- Function: turns a potentiometer on a sensing glove as the wearer bends a finger.
- Input: a rod from a rocker, whose own lever is 16.6 mm long. The potentiometer should turn about as far as the rocker, through some 86 degrees.
- Potentiometer shaft: 6 mm across, 4.5 mm over its flat. The flat starts 5.5 mm from the mounting face and ends at 10 mm. The crank must not slip on it.
- Rod: ends in a ball with a 2 mm bore, 6 mm high, held by an M2 x 10 screw parallel to the shaft.
- Room: the circuit board lies 6.5 mm below the shaft's axis, and a cover 28.5 mm above it.
- Load: only the potentiometer's friction.
- Worn indoors, so light.
- Five in each glove, 1,000 a year.

To copy the rocker's angle, the crank needs nearly the same lever, so the ball's screw sits 16.5 mm from the shaft. The load is tiny and weight counts, so it is a 4 mm acetal plate cut by laser. That thickness fits the 4.5 mm of flat on the shaft, with the crank resting on the flat's shoulder.

The hole is a D, 0.3 mm larger than the shaft, so it slides on and can't turn far. An M2 set screw through the hub's edge presses on the flat and takes up the play. It has 3.85 mm of wall to thread into.

The hub's radius is 5.5 mm, which clears the board by 1 mm. The arm tapers to a 3.2 mm radius round a tapped M2 hole. The ball's screw has 4 mm of thread there, the full thickness. At its highest the arm reaches 19.7 mm, well under the cover.

CAD program (FreeCAD, mm):

```python
"""Sensor crank."""

import FreeCAD as App
import Part
from FreeCAD import Vector
from math import acos, cos, degrees, radians, sin, sqrt

T = 4  # black acetal sheet, gauged to 0.15 either way
M2 = 2
TAB_PLAY = 0.3
EDGE_HOLE = 6  # depth of the M2 holes in a plate's edge
POT_D = 6
POT_FLAT = 4.5
CRANK_R = 16.5
CRANK_HUB = 5.5
CRANK_TIP = 3.2


def polar(r, angle, origin=(0, 0)):
    return Vector(origin[0] + r * cos(radians(angle)), origin[1] + r * sin(radians(angle)), 0)


def contour(hub, tip, length):
    """A face bounded by a round at the origin, a round at (length, 0) and their tangents."""
    angle = degrees(acos((hub - tip) / length))
    end = (length, 0)
    hub_top, hub_bottom = polar(hub, angle), polar(hub, -angle)
    tip_top, tip_bottom = polar(tip, angle, end), polar(tip, -angle, end)
    edges = [
        Part.Arc(hub_top, Vector(-hub, 0, 0), hub_bottom).toShape(),
        Part.LineSegment(hub_bottom, tip_bottom).toShape(),
        Part.Arc(tip_bottom, Vector(length + tip, 0, 0), tip_top).toShape(),
        Part.LineSegment(tip_top, hub_top).toShape(),
    ]
    return Part.Face(Part.Wire(edges))


def d_shaft(d, flat):
    r = d / 2
    x = r - flat
    y = sqrt(r**2 - x**2)
    bottom, top = Vector(x, -y, 0), Vector(x, y, 0)
    arc = Part.Arc(bottom, Vector(r, 0, 0), top).toShape()
    line = Part.LineSegment(top, bottom).toShape()
    return Part.Face(Part.Wire([arc, line]))


plate = contour(CRANK_HUB, CRANK_TIP, CRANK_R).extrude(Vector(0, 0, T))
# for the potentiometer's 6 mm D shaft
plate = plate.cut(d_shaft(POT_D + TAB_PLAY, POT_FLAT + TAB_PLAY).extrude(Vector(0, 0, T)))
plate = plate.cut(Part.makeCylinder(M2 / 2, T, Vector(CRANK_R, 0, 0)))
# M2 set screw on the flat
plate = plate.cut(Part.makeCylinder(M2 / 2, EDGE_HOLE, Vector(-CRANK_HUB, 0, T / 2), Vector(1, 0, 0)))

result = plate
Part.show(result)
```
